This is the inner of two horizontal arms on a hand-swung 200 kg lifting jib. Distances are from the slewing axis along the arm.

- Two mast plates, 76.6 mm apart, hold it around 151 mm. Their M12 bolts pass 77.8 mm above and below its centre line, through lugs welded to the tube's top and underside. The plates grip these lugs, which are as wide as the gap.
- A brace supports it from below at 671 mm.
- A hoist bracket is welded to its rear end, at −108 mm.
- At 1400 mm it is welded, with full penetration, to a vertical elbow hub 82.55 mm across and 130 mm long.
- The 1.96 kN load hangs 1.6 m from the hub's axis, at any fold up to 150° either way. The arm's twist may lower it by 15 mm at most.
- Rubber stops take an M5 screw on each side at 1255.5 mm, at mid-height. Cable clips take M5 at 412 mm on the left side, 10 mm below the centre line, and at 1128 mm underneath.

Yearly need: 200.

Twist decides the section. A closed tube resists it best, and the mast gap allows 76.2 mm of width. I take hot-finished S355 tube, 76.2 × 120.65 mm with a 9.53 mm wall. Such tube may come 1% wide, at 76.96 mm: 0.36 mm too much for the gap, so that it would jam or keep the plates off the lugs. From 75 to 227 mm I therefore have the sides ground to 76.4 mm or less across before the lugs are welded on. A tube 1% wide loses 0.28 mm a side there; one of true size, as the program draws it, needs no grinding.

With the load square to the arm, 3.1 kN m over the 1.25 m from mast to hub turns the end by about 0.008 rad, or 13 mm at the hook. A 6.35 mm wall would give 17 mm and miss the limit. Bending at the brace is 1.96 kN × 2.33 m on 95,000 mm³, or 48 MPa.

The tube is sawn, then its front end is coped to the hub. Top and bottom walls get an 8 mm bevel, leaving a 1.5 mm root. The side walls end 28 mm short of the hub's axis, where the hub's curve opens a groove by itself. So the weld can penetrate all round. The wall is thick enough to tap M5 directly.

The part in FreeCAD (millimetres):

```python
"""Inner arm."""

import FreeCAD as App
import Part
from FreeCAD import Vector

INNER_REACH = 1400
ARM_Z = 2600  # centre line of the inner arm
ARM_W, ARM_H, ARM_CORNER, ARM_WALL, ARM_TAIL = 76.2, 120.65, 12.7, 9.53, -108  # hot-finished tube; if wider, its sides are ground to 76.4 or less across from y = 75 to 227, between the mast plates
BUMPER_BACK = 144.5
HUB_HORN, HUB_BEVEL = 28, 8  # blunt sides and bevelled flanges make a groove all round the hub for a full-penetration weld
CLIP_SCREW = 5
SIDE_CLIP = (412, 2590)
UNDER_CLIP = 1128
HUB_D = 82.55


def bore(d, depth, origin, z):
    """A hole that runs down from origin, where z points up out of the hole."""
    return Part.makeCylinder(d / 2, depth, origin, -z)


def rounded_bar(w, h, corner, y, length):
    """Solid bar along y with rounded long edges."""
    bar = Part.makeBox(w, length, h, Vector(-w / 2, y, -h / 2))
    return bar.makeFillet(corner, [e for e in bar.Edges if e.BoundBox.YLength > length / 2])


def box_section(w, h, wall, y, length, corner=None):
    """Hollow section: unless it is given, the corner radius is that of cold-formed tube, twice the wall."""
    corner = corner or 2 * wall
    outside = rounded_bar(w, h, corner, y, length)
    inside = rounded_bar(w - 2 * wall, h - 2 * wall, corner - wall, y, length)
    return outside.cut(inside)


tube = box_section(ARM_W, ARM_H, ARM_WALL, ARM_TAIL, INNER_REACH - HUB_HORN - ARM_TAIL, ARM_CORNER)
tube = tube.cut(Part.makeCylinder(HUB_D / 2, 2 * ARM_H, Vector(0, INNER_REACH, -ARM_H)))  # coped to the hub
for side in (-1, 1):
    tube = tube.cut(Part.makeCone(HUB_D / 2 + HUB_BEVEL, HUB_D / 2, HUB_BEVEL,
                                  Vector(0, INNER_REACH, side * ARM_H / 2), Vector(0, 0, -side)))  # weld bevels

clips = [(Vector(side * ARM_W / 2, INNER_REACH - BUMPER_BACK, 0), Vector(side, 0, 0)) for side in (-1, 1)]
clips.append((Vector(-ARM_W / 2, SIDE_CLIP[0], SIDE_CLIP[1] - ARM_Z), Vector(-1, 0, 0)))
clips.append((Vector(0, UNDER_CLIP, -ARM_H / 2), Vector(0, 0, -1)))
for origin, z in clips:
    tube = tube.cut(bore(CLIP_SCREW, 2 * ARM_WALL, origin, z))

result = tube
Part.show(result)
```
